Two ball casters carry the nose of a small indoor robot, and this part joins them to its deck. Measured in mm from the floor under the axle's middle (x forward, y left), the deck's top is 10.5 up, 81 wide and ends at x 134.3, with side rails that end at x 112.3; it offers pegs 4.8 across and 2.4 high at (116.4,10.2) and (116.4,-19.8), whose spacing can scatter by 0.5, M2 screws at (121.4,±35.56), and a plugged pin row, 3.3 x 28, at (122.3,-4.8). The caster flanges, 12.2 across, centre on (125.1,±48.4) with their tops also at 10.5 and M2 screws at (130.6,±44.5) and (119.6,±52.3), and each pushes up with 14 N; a small sensor is taped on top at (121.7,22.9), and 300 bars are needed a year.

Deck and casters meet the bar at the same height, so its underside is one plane. It prints flat on that plane in PLA, without support or tooling.

The bar is 111 mm wide to cover the caster flanges, and its R11 front corners follow them. It starts at x 112.5, 0.2 mm ahead of the deck's rails.

The left peg enters a round blind hole with 0.2 mm of play and places the bar. The right peg enters a slot 1 mm longer than wide, which takes up the scatter in spacing and still keeps the bar square. Both are 2.6 mm deep, so the 3.6 mm thickness leaves 1 mm above them.

The casters' 14 N acts 12.8 mm outside the deck screws. That gives about 6 MPa at the peg holes, the weakest section. A slot 4.4 x 30.5 mm lets the pin row and its plug through.

CAD program (build123d, mm):

```python
"""Front bar. x and y are measured as in the brief; z = 0 is the bar's underside, 10.5 above the floor."""

from build123d import *

DECK_W = 70.4
PLAY = 0.2
LEAD_IN = 0.4
NOSE_END = 134.3
NOSE_FLARE = 4
M2_HOLE = 2.3
BAR_T, BAR_W, BAR_BACK, BAR_MIDDLE, BAR_R, BAR_EDGE = 3.6, 111, 116.5, 112.5, 11, 1.2
PEG_X, PEG_PITCH, PEG_D, PEG_H = 116.4, 30, 4.8, 2.4  # two pegs on the deck locate the bar
PEG_SLOT = 1  # the right peg's hole is so much longer than wide, for the scatter of two prints
CASTER_X, CASTER_Y, CASTER_TURN, CASTER_PITCH = 125.1, 48.4, 35, 13.5
PITCH = 2.54
ARRAY_SCREW_X = 121.4
ARRAY_SCREW_PITCH = 71.12
RISER_AT = (122.3, -4.8)
RISER_SLOT = (4.4, 30.5)
BASE = (Align.CENTER, Align.CENTER, Align.MIN)
SIDES = (1, -1)


def row(ways, pitch=PITCH):
    """Offsets of evenly spaced pins from their middle."""
    return [(k - (ways - 1) / 2) * pitch for k in range(ways)]


def along_y(at, ways, pitch=PITCH):
    return [(at[0], at[1] + d) for d in row(ways, pitch)]


def caster_place(side, z=0):
    return Location((CASTER_X, side * CASTER_Y, z), (0, 0, -side * CASTER_TURN))


ARRAY_HOLES = along_y((ARRAY_SCREW_X, 0), 2, ARRAY_SCREW_PITCH)
PEGS_AT = along_y((PEG_X, RISER_AT[1]), 2, PEG_PITCH)
CASTER_HOLES = [tuple((caster_place(side) * Pos(d, 0)).position)[:2] for side in SIDES for d in row(2, CASTER_PITCH)]
UPSIDE_DOWN = Rot(180, 0, 0)

with BuildPart() as bar:
    with BuildSketch() as plan:
        half = [(BAR_MIDDLE, DECK_W / 2), (BAR_BACK, DECK_W / 2 + NOSE_FLARE), (BAR_BACK, BAR_W / 2), (NOSE_END, BAR_W / 2)]
        Polygon(*[(x, -y) for x, y in half], *half[::-1], align=None)
        fillet(plan.vertices().group_by(Axis.X)[-1], BAR_R)
        fillet([v for v in plan.vertices() if abs(v.X - BAR_BACK) < 0.01 and abs(v.Y) < BAR_W / 2 - 1], 6)
    extrude(amount=BAR_T)
    fillet([e for e in bar.edges().group_by(Axis.Z)[-1] if e.center().X > BAR_BACK + 1], BAR_EDGE)
    with Locations(RISER_AT):
        Box(*RISER_SLOT, BAR_T, align=BASE, mode=Mode.SUBTRACT)
    # Screw holes, led in from below
    with Locations(*[Pos(*at) * UPSIDE_DOWN for at in ARRAY_HOLES + CASTER_HOLES]):
        CounterSinkHole(M2_HOLE / 2, M2_HOLE / 2 + 0.3, BAR_T, 90)
    # A blind hole on the left peg places the bar, and a blind slot on the right one keeps it square
    right_peg, left_peg = PEGS_AT
    with BuildSketch():
        with Locations(left_peg):
            Circle((PEG_D + PLAY) / 2)
        with Locations(right_peg):
            SlotCenterToCenter(PEG_SLOT, PEG_D + PLAY, rotation=90)
    extrude(amount=PEG_H + PLAY, mode=Mode.SUBTRACT)
    chamfer(bar.edges(Select.LAST).group_by(Axis.Z)[0], LEAD_IN)

result = bar.part
```
